- Closes the right front corner of a demolition robot's body, and carries a work lamp.
- Datum: the slew axis at track level; x right, y forward, z up, in mm.
- The body's side lies at x = 365 and its front at y = 425, joined by a 160 mm radius.
- Below: a cast frame, with M8 threads in pads at z = 448, at (346, 222) and (160, 406).
- Behind: a hatch of 2 mm sheet that ends at y = 180; to open, it slides forward and outward at 45°. Toward the middle: the arm's opening, from x = 112 inward.
- Above: a hood whose rim is at z = 671 over the axis and falls 7.5° forward; at the front it is cut away for hoses from x = 174 inward.
- Lamp: 22.5 mm panel hole at x = 158, z = 545, facing forward; 250 g.
- Spray, dust and small rubble.
- 200 a year.

No spot of the cover is curved two ways at once, so it can be made from flat sheet without a press tool. It is laser-cut from 2 mm DC01, which forms easily, and its corner is rolled to the body's 160 mm radius. The rolled corner also stiffens it enough to carry the lamp.

Two feet, 44 mm wide, are bent inward by 32 mm and sit on the frame's pads, each with a 9 mm hole for its screw. Both lie on the straight runs beside the corner, so that bending and rolling don't meet. Between the feet the lower edge stays 6 mm above the pads.

The upper edge is cut at 7.5° to follow the hood, 2 mm below its rim. The same 2 mm is left at the arm's opening, so paint and small errors don't make the panels rub. The hatch needs more, because it slides out at 45°: with a gap of 2 mm, its inner edge would pass the cover's outer edge with no clearance. So the gap there is 4 mm, with the cover's rear edge at y = 184, which leaves 1.4 mm as the hatch opens.

The part in CadQuery (millimetres):

```python
"""Front cover right."""

from math import radians, tan
import cadquery as cq

CLEAR = {3: 3.4, 4: 4.5, 5: 5.5, 6: 6.6, 8: 9, 10: 11, 12: 13.5, 16: 17.5}
BODY_HALF = 365
BODY_FRONT = 425
FRONT_CORNER = 160
FRAME_RIM = 448
HOOD_Z = 671
HOOD_SLOPE = -7.5
BAND_HALF = 112
SEAM = 2
HATCH_SEAM = 4  # the hatch slides out at 45 degrees, and its edge has to pass the cover's
PANEL_T = 2
PANEL_HEM = FRAME_RIM + 6
PANEL_FRONT = ((140, 650), (180, 450))
PANEL_HOLE = 22.5
FRONT_FEET = [(346, 222), (160, 406)]
LAMP_AT = (158, 545)


def rim_z(y):
    """The height of the hood's rim."""
    return HOOD_Z + y * tan(radians(HOOD_SLOPE))


def foot_tab(y0, y1):
    """A flange, turned in at the foot of a cover whose outer face lies at x = 0."""
    bend = 2 * PANEL_T
    return (
        cq.Workplane("XZ", origin=(0, y1, 0))
        .moveTo(-32, FRAME_RIM)
        .lineTo(-bend, FRAME_RIM)
        .tangentArcPoint((0, FRAME_RIM + bend), relative=False)
        .lineTo(0, PANEL_HEM)
        .lineTo(-PANEL_T, PANEL_HEM)
        .lineTo(-PANEL_T, FRAME_RIM + bend)
        .tangentArcPoint((-bend, FRAME_RIM + PANEL_T), relative=False)
        .lineTo(-32, FRAME_RIM + PANEL_T)
        .close()
        .extrude(y1 - y0)
    )


back = PANEL_FRONT[1][0] + HATCH_SEAM
inner = BAND_HALF + SEAM
corner_x, corner_y = BODY_HALF - FRONT_CORNER, BODY_FRONT - FRONT_CORNER

cover = (
    cq.Workplane("XY", origin=(0, 0, PANEL_HEM))
    .moveTo(BODY_HALF, back)
    .lineTo(BODY_HALF, corner_y)
    .tangentArcPoint((corner_x, BODY_FRONT), relative=False)
    .lineTo(inner, BODY_FRONT)
    .lineTo(inner, BODY_FRONT - PANEL_T)
    .lineTo(corner_x, BODY_FRONT - PANEL_T)
    .tangentArcPoint((BODY_HALF - PANEL_T, corner_y), relative=False)
    .lineTo(BODY_HALF - PANEL_T, back)
    .close()
    .extrude(700 - PANEL_HEM)
)

hood = (
    cq.Workplane("YZ")
    .polyline([(0, rim_z(0) - SEAM), (500, rim_z(500) - SEAM), (500, 800), (0, 800)])
    .close()
    .extrude(400)
)
cover = cover.cut(hood)

tab = foot_tab(-22, 22)
cover = cover.union(tab.translate((BODY_HALF, FRONT_FEET[0][1], 0)))
cover = cover.union(
    tab.rotate((0, 0, 0), (0, 0, 1), 90).translate((FRONT_FEET[1][0], BODY_FRONT, 0))
)

lamp_hole = (
    cq.Workplane("XZ", origin=(LAMP_AT[0], BODY_FRONT, LAMP_AT[1]))
    .circle(PANEL_HOLE / 2)
    .extrude(PANEL_T)
)
foot_holes = (
    cq.Workplane("XY", origin=(0, 0, FRAME_RIM))
    .pushPoints(FRONT_FEET)
    .circle(CLEAR[8] / 2)
    .extrude(PANEL_T)
)

result = cover.cut(lamp_hole).cut(foot_holes)
```
